Please close the underside of a small servo. Take X and Y from mid-body and Z from the base on which it stands. The body above is 35.5 x 15 mm, with its seam at Z 1.9 and 1.1 mm walls round the electronics. Four 1.6 mm screws at 32.2 x 11.7 mm clamp everything from this side; their heads are 3 mm across and 1.1 mm high and may not stand below Z 0. A circuit board, 12.4 mm wide, has its underside at Z 3.85 and rests upward against ribs at X -13.3 and -3.8, 5.5 mm and more off the middle. The motor's 5 mm tail ends at Z 1.3, X 8.7; its can, 15.5 mm round with flats 12 mm apart across the body, ends at Z 2. Neither may fall out of place when the servo is dropped 1 m in an envelope, yet neither may hold the seam open. A rubber lead sleeve at the -X end is to be squeezed flat against the seam. We build 100,000 a year.

The cover is only 1.9 mm thick at its seam, so the screw heads decide its shape. The lower 1.1 mm is left out at each corner, with a 1.65 mm radius round the screw. The heads then bear on a 0.8 mm flange and end level with the base.

It is moulded in glass-filled nylon in a two-plate mould, parted at the seam. The outline is 35.4 x 14.9 mm, 0.05 mm inside the body all round when centred. The play at lips and screws, 0.1 and 0.15 mm a side, can still let its edge stand up to 0.1 mm proud. The floor is 1 mm thick.

Four posts reach up to Z 3.7, under the board's ribs, and a low ring stands under the motor's tail. Each stops 0.15 mm short. The motor's can comes nearer: two of its corners lie 0.1 mm above the lands round the +X screws, and meet them before the tail meets the ring. That holds board and motor in a drop, but lets the cover close on its seam first, with 0.1 mm to spare at the motor. Lips 0.6 mm high along both sides centre the cover across the body, with 0.1 mm of play a side. The rim at the lead's end is left plain, as a flat face to press on the sleeve.

CAD program (FreeCAD, mm):

```python
"""Bottom cover. The base, which holds board, motor and strain relief in."""

import FreeCAD as App
import Part
from FreeCAD import Vector

LENGTH = 35.5
WIDTH = 15
CORNER_R = 0.7
CREST_R = 0.4
WALL = 1
BAY_WALL = 1.1
INNER_R = 0.3
COVER_SEAM = 1.9
LIP_PLAY = 0.1
SCREW_PITCH = (32.2, 11.7)
CLEAR_D = 1.8
HEAD_SEAT, HEAD_ROOM_R = 1.1, 1.65
OUTPUT_X = -6.25
OUTPUT_CENTRES = 8.5
MOTOR_CENTRES = 6.45
MIDDLE_X = OUTPUT_X + OUTPUT_CENTRES
MOTOR_X = MIDDLE_X + MOTOR_CENTRES
LEAD_IN = 0.3
DECK_UNDER = 16
MOTOR_LENGTH = 14
MOTOR_TAIL = (5, 0.7)
MOTOR_SHAFT_D = 1
MOTOR_REAR = DECK_UNDER - MOTOR_LENGTH
BACKING_GAP = 0.15
LEAD_D = 1.3
RELIEF_SIZE = (6, 3)
NOTCH_SIZE = (RELIEF_SIZE[0], RELIEF_SIZE[1] - 0.4)
LEAD_Z = COVER_SEAM + NOTCH_SIZE[1] / 2
BOARD_Z = LEAD_Z + LEAD_D / 2
BOARD_RIB_X, BOARD_RIB_W, BOARD_GRIP_Y = (-13.3, -3.8), 0.9, 5.5
SCREWS = [(sx * SCREW_PITCH[0] / 2, sy * SCREW_PITCH[1] / 2) for sx in (-1, 1) for sy in (-1, 1)]


def block(x, y, z, length, width, height):
    """A box centred on x and y that stands on z."""
    return Part.makeBox(length, width, height, Vector(x - length / 2, y - width / 2, z))


def upright(shape):
    """The vertical edges of a shape."""
    return [e for e in shape.Edges if e.BoundBox.XLength < 0.001 and e.BoundBox.YLength < 0.001]


length, width = LENGTH - 0.1, WIDTH - 0.1

# A plate whose corners are left out for the screw heads, under a thin flange
plate = block(0, 0, 0, length, width, HEAD_SEAT)
for sx in (-1, 1):
    for sy in (-1, 1):
        room = block(sx * (SCREW_PITCH[0] / 2 + HEAD_ROOM_R), sy * (SCREW_PITCH[1] / 2 + HEAD_ROOM_R), 0,
                     4 * HEAD_ROOM_R, 4 * HEAD_ROOM_R, HEAD_SEAT)
        plate = plate.cut(room.makeFillet(HEAD_ROOM_R, upright(room)))
plate = plate.makeFillet(0.5, [e for e in upright(plate)
                               if abs(e.CenterOfMass.x) > length / 2 - 0.01
                               or abs(e.CenterOfMass.y) > width / 2 - 0.01])
plate = plate.makeFillet(CREST_R, [e for e in plate.Edges if e.CenterOfMass.z < 0.01])
flange = block(0, 0, HEAD_SEAT, length, width, COVER_SEAM - HEAD_SEAT)
flange = flange.makeFillet(CORNER_R, upright(flange))
cover = plate.fuse(flange).removeSplitter()
for x, y in SCREWS:
    cover = cover.cut(Part.makeCylinder(CLEAR_D / 2 + 0.05, COVER_SEAM, Vector(x, y, 0)))

# Hollow, with a lip along each side of the bay
hollow = block(0, 0, WALL, LENGTH - 2 * BAY_WALL, WIDTH - 2 * BAY_WALL, COVER_SEAM - WALL)
for x, y in SCREWS:
    boss = Part.makeCylinder(HEAD_ROOM_R + 0.8, COVER_SEAM, Vector(x, y, 0))
    # The cylinder's seam faces away from the bay
    boss.rotate(Vector(x, y, 0), Vector(0, 0, 1), 0 if x > 0 else 180)
    hollow = hollow.cut(boss)
hollow = hollow.makeFillet(INNER_R + 0.05, upright(hollow))
hollow = hollow.makeFillet(INNER_R, [e for e in hollow.Edges if abs(e.CenterOfMass.z - WALL) < 0.01])
cover = cover.cut(hollow)

lip_y, lip_x = WIDTH / 2 - BAY_WALL - LIP_PLAY, (BOARD_RIB_X[0] - BOARD_RIB_W / 2, BOARD_RIB_X[1] + BOARD_RIB_W / 2)
lip_middle, lip_length = sum(lip_x) / 2, lip_x[1] - lip_x[0]
grip_middle, grip_width = (lip_y + BOARD_GRIP_Y) / 2, lip_y - BOARD_GRIP_Y
for side in (-1, 1):
    cover = cover.fuse(block(lip_middle, side * (BOARD_GRIP_Y + WALL / 2), WALL,
                             lip_length, WALL, COVER_SEAM - WALL)).removeSplitter()
    cover = cover.fuse(block(lip_middle, side * grip_middle, COVER_SEAM,
                             lip_length, grip_width, 0.6)).removeSplitter()

# Four posts that keep the board at its ribs
post_top = BOARD_Z - BACKING_GAP
for x in BOARD_RIB_X:
    for side in (-1, 1):
        cover = cover.fuse(block(x, side * grip_middle, COVER_SEAM,
                                 BOARD_RIB_W, grip_width, post_top - COVER_SEAM))
cover = cover.removeSplitter()
cover = cover.makeChamfer(LEAD_IN, [e for e in cover.Edges
                                    if e.CenterOfMass.z > post_top - 0.01
                                    and abs(e.CenterOfMass.y) > lip_y - 0.01])

# A pad that stands just behind the motor's tail
pad_base = Vector(MOTOR_X, 0, WALL)
pad = Part.makeCylinder(MOTOR_TAIL[0] / 2 - 0.5, MOTOR_REAR - MOTOR_TAIL[1] - BACKING_GAP - WALL, pad_base)
pad = pad.cut(Part.makeCylinder(MOTOR_SHAFT_D / 2 + 0.4, COVER_SEAM, pad_base))
cover = cover.fuse(pad).removeSplitter()

result = cover
Part.show(result)
```
